- Job: close a service opening in the rear wall of an instrument's base. A fitter opens it to set sensors.
- Datum: centre of the opening, on the wall's outer face.
- Opening: 290 x 60 mm, corner radius 8 mm.
- M4 threads in the wall at ±155 mm across and ±20 mm up.
- Above, a bracket hangs down to 37 mm over the centre, starting 157 mm to the left, seen from outside. A cable gland begins 200 mm to the left. The base ends 50 mm below the centre.
- No load but handling; splashes and ethanol wipes.
- 100 a year. The shop's tumbler takes pieces up to 300 mm.

A flat plate is enough: nothing loads it, and the wall behind is flat. It is 1.5 mm DC01 steel, laser cut and powder coated.

The size follows from the screws and the bracket. At 330 mm long it runs 10 mm past the screw centres and overlaps the opening by 20 mm at each end. At 72 mm high it overlaps by 6 mm above and below, and its top edge at 36 mm passes 1 mm under the bracket.

The plate is too long for the tumbler, so its edges are chamfered on the router, where its own four screw holes hold it down. Those holes are 5 mm for M4 screws, so the threads in the wall need no close tolerance. Corners have a 3 mm radius, which spares the fitter's hands and the coating. The program draws the edges square: the router's chamfer, 0.3 mm on both faces, must be added on the drawing.

The part in build123d (millimetres):

```python
"""Hatch cover, in its place on the instrument: the opening's centre is at x = 5, z = 78, and the wall's outer face at y = 305.

z is up and y points out of the wall, so x runs to the left, seen from outside.
"""

from build123d import *

BACK = (0, 1, 0)
CLEAR = {2: 2.4, 2.5: 2.9, 3: 3.4, 4: 4.5, 5: 5.5, 6: 6.6}


def grid(dx, dy, about=(0, 0)):
    return [(about[0] + i * dx / 2, about[1] + j * dy / 2) for i in (-1, 1) for j in (-1, 1)]


HALF_D = 305
SHEET = 1.5
HATCH = (5, 78)
HATCH_COVER = (330, 72)
HATCH_SCREWS = grid(310, 40, HATCH)


def facing(origin, way):
    return Plane(origin, z_dir=way).location


def on_y(points, y, way):
    return [facing((x, y, z), way) for x, z in points]


def holes(places, d, depth=None):
    with Locations(*places):
        Hole(d / 2, depth)


with BuildPart() as cover:
    with BuildSketch(Plane.XZ.offset(-HALF_D)), Locations(HATCH):
        RectangleRounded(*HATCH_COVER, 3)
    extrude(amount=-SHEET)
    holes(on_y(HATCH_SCREWS, HALF_D, BACK), CLEAR[4] + 0.5)

result = cover.part
```
